- A fingertip turns this lever to lock or free the sprung cup of a robot gripper. It turns a spindle through 60 degrees, 30 to each side of straight down.
- Datum: the spindle's end face, on its axis. The end is 7 across with two flats 5 apart, 4.8 long, and has an M3 thread for a countersunk screw 8 long. With the cup free, the flats stand upright and the lever points down to the right, seen from outside.
- Housing: the lever lies in a pocket whose floor is 0.5 below the datum. The spindle comes through a hole 10.8 across. The pocket's edge is 14 below the axis and 6 above it.
- Stops: two round pegs, 4 across, stand 1.5 above the datum at 6.53 to each side of the axis and 4.31 below it.
- Torque: about 0.02 N m, against a ball detent.
- Dry indoor use, with oily fingers.
- Yearly need: 1,000.

Oily fingers and a small torque suit acetal, and a thousand a year suits a small injection mould, with 1 degree of draft on the arm and the outside of the hub. The disc's rim and the socket are drawn straight: at 3 and 4.5 deep, slippery acetal still comes out of the mould.

The arm reaches 13 from the axis, 1 short of the pocket's edge when it points straight down. Pushed near its tip, at 11 mm, it needs 0.02 / 0.011 = 1.8 N. It is 3 wide: the pegs' centres lie 3.5 from its centre line at each end of the throw, and half an arm plus half a peg is 1.5 + 2 = 3.5. So it stops on its flank at 30 degrees.

A fin stands 1.5 above the 3 mm hub disc, for a fingertip to push from either side. Below, a hub just under 10 across goes 4.5 down through the hole, with a socket 5.1 between flats that takes the torque. The screw only holds the lever on, with its head sunk in the disc.

The model, in FreeCAD:

```python
"""Lock lever. Its arm is a raised fin that a fingertip pushes from either side.

The origin is on the spindle's end face; z points out of the housing and y points down. Drawn with the cup free.
"""

import math
import FreeCAD as App
import Part
from FreeCAD import Vector

CLEAR = {2.5: 2.9, 3: 3.4, 4: 4.5, 6: 6.6}
SUNK_HEAD = {3: 6.72, 4: 8.96}  # ISO 10642
DRAFT = 1
LOCK_THROW = 60
SPINDLE_OUT_D = 7
SPINDLE_AF = 5
LEVER_L, LEVER_W, LEVER_T, LEVER_FIN, LEVER_HUB_D, LEVER_HUB_L = 13, 3, 3, 1.5, 10, 4.5


def slope(degrees):
    return math.tan(math.radians(degrees))


# Arm, drawn along +y from the hub's axis and then turned
arm_h = LEVER_T + LEVER_FIN
foot = LEVER_W / 2
crest = foot - arm_h * slope(DRAFT)
tip_y = LEVER_L - LEVER_W / 2
section = Part.makePolygon([
    Vector(-foot, 0, 0),
    Vector(foot, 0, 0),
    Vector(crest, 0, arm_h),
    Vector(-crest, 0, arm_h),
    Vector(-foot, 0, 0),
])
arm = Part.Face(section).extrude(Vector(0, tip_y, 0))
tip = Part.makeCone(foot, crest, arm_h, Vector(0, tip_y, 0), Vector(0, 0, 1), 180)
arm = arm.fuse(tip).removeSplitter()
arm.rotate(Vector(0, 0, 0), Vector(0, 0, 1), LOCK_THROW / 2)
arm = arm.cut(Part.makeCylinder(LEVER_HUB_D / 2 - 1, LEVER_FIN, Vector(0, 0, LEVER_T)))

# Hub
hub = Part.makeCylinder(LEVER_HUB_D / 2, LEVER_T)
boss = Part.makeCone(
    LEVER_HUB_D / 2 - 0.1 - LEVER_HUB_L * slope(DRAFT),
    LEVER_HUB_D / 2 - 0.1,
    LEVER_HUB_L,
    Vector(0, 0, -LEVER_HUB_L),
)
lever = hub.multiFuse([boss, arm]).removeSplitter()

# Socket for the spindle's flats
socket_w = SPINDLE_AF + 0.1
socket = Part.makeCylinder(SPINDLE_OUT_D / 2 + 0.1, LEVER_HUB_L, Vector(0, 0, -LEVER_HUB_L)).common(
    Part.makeBox(socket_w, LEVER_HUB_D, LEVER_HUB_L, Vector(-socket_w / 2, -LEVER_HUB_D / 2, -LEVER_HUB_L))
)
lever = lever.cut(socket)

# Countersunk screw hole
head_r = SUNK_HEAD[3] / 2
lever = lever.cut(Part.makeCylinder(CLEAR[3] / 2, LEVER_T))
lever = lever.cut(Part.makeCone(0, head_r, head_r, Vector(0, 0, LEVER_T - head_r)))

result = lever.removeSplitter()
Part.show(result)
```
